Two liquid tanks stand side by side in the steel drip tray of a mobile robot, and something must keep them from sliding against each other when it brakes or turns. Each tank is 370 mm long and 295 mm high, weighs 15 kg full, and has 22 mm radii on all its edges and two upright flutes, 36 mm wide and 6 mm deep, in each long wall; their facing walls stand 7 mm apart, and each should have 2 mm of play. The robot brakes at 2.1 m/s² in any direction, the tray floor must stay watertight and free of screw holes, the tanks are slid in lengthwise by hand over the tray's 34 mm rim and then lowered, and 100 robots are built a year.

With 7 mm between the tanks and 2 mm of play on each side, 3 mm is left. That is a plain upright plate, laser cut from S235 and welded to the tray's floor, so nothing pierces it.

The height comes from the tanks' rounded lower edges. Below 22 mm a plate would touch only the radius, and the tank could ride up. At 50 mm there are 28 mm of flat wall to bear on. The length of 280 mm stays within the 326 mm between the corner radii, and the two flutes leave 208 mm of it to bear on the wall.

Braking pushes with 15 × 2.1 = 32 N. Even at the top edge that is 1.6 N·m on a section of 420 mm³, or under 4 N/mm². A tank that comes in over the rim meets only the plate's top 16 mm. The two upper corners are rounded to 15 mm, so a tank slid in askew doesn't catch or get scratched.

The part in build123d (millimetres):

```python
"""Tank divider, drawn lying flat: x runs along the tanks, y up from the tray's floor, and z through the thickness."""

from math import radians, sin, tan
from build123d import *

DIVIDER = (280, 50, 3)
Z = Vector(0, 0, 1)


def outline(corners):
    """A face through corners (x, y) or (x, y, radius)."""
    points, legs = [Vector(*c[:2]) for c in corners], []
    for k, (corner, p) in enumerate(zip(corners, points)):
        if len(corner) > 2 and corner[2]:
            a, b = (points[k - 1] - p).normalized(), (points[(k + 1) % len(points)] - p).normalized()
            half = radians(a.get_angle(b)) / 2
            legs.append([p + a * (corner[2] / tan(half)), p + (a + b).normalized() * (corner[2] / sin(half) - corner[2]), p + b * (corner[2] / tan(half))])
        else:
            legs.append([p])
    edges = []
    for leg, after in zip(legs, legs[1:] + legs[:1]):
        if len(leg) == 3:
            edges.append(Edge.make_three_point_arc(*leg))
        if (after[0] - leg[-1]).length > 1e-6:
            edges.append(Edge.make_line(leg[-1], after[0]))
    return Face(Wire(edges))


def mirrored(half):
    """Corners from the middle to the right end, completed about x = 0."""
    return [(-c[0], *c[1:]) for c in half[::-1]] + list(half)


with BuildPart() as divider:
    extrude(outline(mirrored([(DIVIDER[0] / 2, 0), (DIVIDER[0] / 2, DIVIDER[1], 15)])), amount=DIVIDER[2], dir=Z)

result = divider.part
```
